Two of these carry a rack drawer's screen on its carriage; the screen's arm turns beside each one on a through bolt. Dimensions are from the hinge axis, in mm.
- Seat: the carriage floor, 11 below the axis. M3 countersunk screws come up through it at ±10 along the axis and ±9.4 across it.
- Bolt: 8 mm, clamped with 1,450 N through a bronze washer, 18 mm across, on each side of the bracket.
- Around the bolt, within the bracket: a sleeve, 10 mm across and 39.9 long, inside a torsion spring 17.8 across. One spring leg bears down on the bracket.
- The spring's other end, 3 mm wire, crosses outside at 13.5 radius. It sweeps from level in front, over the top, through 120 degrees. Its outward bend, 6 in radius at the wire's middle, starts 3 inside the bracket's side.
- Up to 6.2 N·m about the axis while the screen is being closed.
- 4,000 a year.

The bolt needs support on both sides of the spring, and the washers need two flat faces, so this is a U: 44 mm wide outside, 28 mm deep, folded from 2 mm S355. That leaves 40 mm inside. The sleeve is 0.1 mm shorter, so the clamp load closes the sides onto it and goes no further.

Each side is rounded to 9 mm radius around the bore, which backs the 18 mm washer but for its lowest 2 mm, where the outside of the bend curves away. About 92% of its face still bears. Below that it slopes out to the base. The slope leaves about 0.6 mm to the spring's wire, which is still in its bend there, when the screen is shut; a square side would be struck.

The floor's upper face lies 9 mm under the axis, just clear of the coil, and takes the spring's leg. Four clinched M3 nuts sit in it. 6.2 N·m over 18.8 mm puts about 165 N on each screw of a pair.

The blank is lasered without the pivot holes. They are drilled 8.2 mm in one pass after folding, so that they line up. Then tumbling and zinc.

The part in FreeCAD (millimetres):

```python
"""Hinge bracket. U-bracket, its origin on the hinge axis."""

import FreeCAD as App
import Part
from FreeCAD import Vector

PLATE = 2
CLINCH = 4.2
HINGE_Z = 30
CARRIAGE_Z = 17
SEAT = HINGE_Z - CARRIAGE_Z - PLATE  # hinge axis over the carriage's floor
BRACKET_W = 44
BRACKET_L = 28
BRACKET_SCREWS = [(x, y) for x in (-10, 10) for y in (-9.4, 9.4)]
BOLT_D = 8
WASHER_D = 18

t, r = PLATE, WASHER_D / 2


def round_bottom(box, radius):
    """Round the two bottom edges that run along Y."""
    z = box.BoundBox.ZMin
    edges = [
        e for e in box.Edges
        if e.BoundBox.ZMax < z + 0.01 and e.BoundBox.XLength < 0.01
    ]
    return box.makeFillet(radius, edges)


# U-shaped sheet, bent with an inner radius of its thickness
inside = Part.makeBox(
    BRACKET_W - 2 * t, 2 * BRACKET_L, SEAT + r,
    Vector(t - BRACKET_W / 2, -BRACKET_L, t - SEAT),
)
bracket = Part.makeBox(
    BRACKET_W, BRACKET_L, SEAT + r + 1,
    Vector(-BRACKET_W / 2, -BRACKET_L / 2, -SEAT),
)
bracket = round_bottom(bracket, 2 * t).cut(round_bottom(inside, t))

# Side outline, round about the hinge
points = [
    (-BRACKET_L / 2, -SEAT),
    (BRACKET_L / 2, -SEAT),
    (BRACKET_L / 2, 3 * t - SEAT),
    (7, 5),
    (-7, 5),
    (-BRACKET_L / 2, 3 * t - SEAT),
]
wire = Part.makePolygon([Vector(-BRACKET_W, y, z) for y, z in points + points[:1]])
outline = Part.Face(wire).extrude(Vector(2 * BRACKET_W, 0, 0))
outline = outline.fuse(
    Part.makeCylinder(r, 2 * BRACKET_W, Vector(BRACKET_W, 0, 0), Vector(-1, 0, 0))
).removeSplitter()
bracket = bracket.common(outline)

# Hinge bolt and clinch nut holes
bolt = Part.makeCylinder(
    (BOLT_D + 0.2) / 2, 2 * BRACKET_W, Vector(BRACKET_W, 0, 0), Vector(-1, 0, 0)
)
screws = [
    Part.makeCylinder(CLINCH / 2, 8, Vector(x, y, -SEAT - 4))
    for x, y in BRACKET_SCREWS
]

result = bracket.cut([bolt] + screws).removeSplitter()
Part.show(result)
```
